- Carries an outer probe holder ahead of a scanner's crossbar, and tilts to follow a curved surface.
- Datum: the bar's centre; y runs away from the bar, z up.
- It lies against a flat lug and turns on a 4 mm screw at y 32, z −16. A second 4 mm screw, at y 52, z −16, locks it anywhere from 5° up to 25° down at the head.
- The holder seats on a vertical face at y 125.5. It keys with a rib 5.8 mm high and 2.5 mm deep, and its hook pulls up on a 45° flank starting 1 mm behind the face. This seat is centred at z 0.5.
- The holder's yoke hangs below the arm, from y 98 outward. At full lift and full swing its thumb screws reach up to z −14.
- Loads at the probe: 40 N along y, 105 mm below the datum, and 15 N upward at y 134. At worst both act 40 mm sideways from the lug's face, on the lug's side.
- Splashed with water; 400 a year.

The outline is flat except for a wider head, so I mill it from 6061-T6 plate and anodise it all over. It has no threads to mask.

- **Arm:** 7 mm thick. The pivot hole is 4.1 mm. The lock screw runs in a 4.3 mm arc slot at 20 mm radius, whose ends set the −5° and 25° limits.
- **Neck:** 12 mm deep at the head, cranked up from the pivot to the head, so it passes over what hangs below.
- **Head:** 16 mm wide, 18 mm high and 10.5 mm thick. Its notch has a 6 mm mouth with a 45° flank above, and is 6.4 mm deep to take the hook. The inner corners have 2.1 mm radii for the cutter.

The neck is thinnest about 65 mm from the datum, at 7 × 8.7 mm. There the loads give 40 × 108 + 15 × 69 = 5,360 N mm upright and 40 × 43.5 = 1,740 N mm sideways: 61 + 24 = 85 MPa, well inside what 6061-T6 takes.

The model, in build123d:

```python
"""Link. Its head repeats the bar's slot, so that a probe holder clamps to either.

The origin is the bar's centre, but the link runs toward -y here: the brief's y 32 is y = -32. The lug's face is x = 0."""

import math
from build123d import *

BAR = 20
BAR_Y = 83  # front and rear bar from the middle
SLOT = 6
SLOT_LIP = 1
POST_BACK = 8.5
LINK_PIVOT = (-32, -16)
LINK_LOCK = 20
TILT = (-5, 25)
LINK_T, LINK_R, LINK_NECK, LINK_HOLE, LINK_SLOT = 7, 7.5, 12, 4.1, 4.3
LINK_BROW, LINK_CREST, LINK_THROAT, LINK_BLEND = (-52, 3), -88, -62, 4.5
LINK_HEAD_W, LINK_HEAD_T, LINK_HEAD_H, NOTCH_R, NOTCH_DEEP = 16, 10.5, 18, 2.1, 6.4
OUTER_Y = 217
LINK_RISE = 0.5  # the holder's seat is centred so far above the bar's centre
LINK_FACE = BAR_Y - OUTER_Y + POST_BACK


def sin(degrees):
    return math.sin(math.radians(degrees))


def cos(degrees):
    return math.cos(math.radians(degrees))


def polar(centre, radius, degrees):
    return centre[0] + radius * cos(degrees), centre[1] + radius * sin(degrees)


CUT = Mode.SUBTRACT


def corner(builder, *points):
    """The corners of a sketch that lie nearest to these points."""
    return [builder.vertices().sort_by_distance((*p, 0))[0] for p in points]


def arc_slot(centre, radius, start, end, width):
    with BuildSketch(mode=Mode.PRIVATE) as slot:
        SlotArc(Edge.make_three_point_arc(*(polar(centre, radius, a) for a in (start, (start + end) / 2, end))), width)
    return slot.sketch


def lever_outline(a, a_radius, b, b_radius):
    """Two circles and the tangents between them."""
    way = math.degrees(math.atan2(b[1] - a[1], b[0] - a[0]))
    spread = math.degrees(math.acos((a_radius - b_radius) / math.dist(a, b)))
    with BuildSketch(mode=Mode.PRIVATE) as outline:
        Polygon(polar(a, a_radius, way - spread), polar(b, b_radius, way - spread), polar(b, b_radius, way + spread), polar(a, a_radius, way + spread), align=None)
        for centre, radius in ((a, a_radius), (b, b_radius)):
            with Locations(centre):
                Circle(radius)
    return outline.sketch


top, root = BAR / 2 + LINK_RISE, LINK_FACE + LINK_HEAD_T
heel, throat = polar(LINK_PIVOT, LINK_LOCK, 180 - TILT[0]), (LINK_THROAT, top - LINK_NECK)
with BuildPart() as link:
    with BuildSketch(Plane.YZ) as side:
        with BuildLine():
            neck = Polyline(polar(LINK_PIVOT, LINK_R, 55), LINK_PIVOT, heel, polar(heel, LINK_R, 190), throat, (root, throat[1]),
                            (root, top - LINK_HEAD_H), (root - 1, top - LINK_HEAD_H), (root - 1, top), (LINK_CREST, top))
            brow = TangentArc(neck @ 1, LINK_BROW, tangent=(1, 0))
            Line(brow @ 1, neck @ 0)
        make_face()
        fillet(corner(side, throat, (root, throat[1])), LINK_BLEND)
        fillet(corner(side, LINK_BROW), 6 * LINK_BLEND)
        add(lever_outline(LINK_PIVOT, LINK_R, heel, LINK_R))
        add(arc_slot(LINK_PIVOT, LINK_LOCK, 180 - TILT[1], 180 - TILT[0], LINK_SLOT), mode=CUT)
        with Locations(LINK_PIVOT):
            Circle(LINK_HOLE / 2, mode=CUT)
    extrude(amount=-LINK_T)
    with BuildSketch(Plane.YZ.offset(-LINK_T)) as head:
        with Locations((LINK_FACE, top)):
            Rectangle(LINK_HEAD_T, LINK_HEAD_H, align=(Align.MIN, Align.MAX))
        apex, floor = (NOTCH_DEEP, SLOT / 2 + NOTCH_DEEP - SLOT_LIP), (NOTCH_DEEP, -SLOT / 2)
        notch = [(LINK_FACE + y, LINK_RISE + z) for y, z in ((0, -SLOT / 2), floor, apex, (SLOT_LIP, SLOT / 2), (0, SLOT / 2))]
        Polygon(*notch, align=None, mode=CUT)
        fillet(corner(head, *notch[1:3]), NOTCH_R)
    extrude(amount=LINK_HEAD_W)

result = link.part
```
